- Carries the ratings and connection data of a 250 A fuse switch, where the fitter reads them from the front.
- It sits on the sloping front of a moulded glass-filled nylon cover.
- The flat area there is 180 wide and 32 deep, measured along the slope. A window borders it above and a rounded edge below.
- Indoor cabinet, warm from the fuses; hands brush over it when the cover is taken off or wiped.
- It has to stay legible and attached for the life of the switch, and no screw or pin may pierce the cover.
- Applied by hand at the bench.
- One per switch, 30,000 a year.

Hands rub this surface and the fuses warm it, so I choose polyester film, which keeps its size and print better than paper. It is self-adhesive, which leaves the cover unpierced.

The label is 72 x 27 mm. On a flat area 32 mm deep that leaves 5 mm in all, enough to place it by hand without running onto the window or the rounded edge. It is 0.2 mm thick, so its edge hardly catches a finger.

A steel-rule die cuts the outline. The corners have a 1 mm radius, because a sharp corner is where film starts to peel.

The part in build123d (millimetres):

```python
"""Label."""

from build123d import *

LABEL = (72, 27, 0.2)

with BuildPart() as label:
    with BuildSketch():
        RectangleRounded(*LABEL[:2], 1)
    extrude(amount=LABEL[2])

result = label.part
```
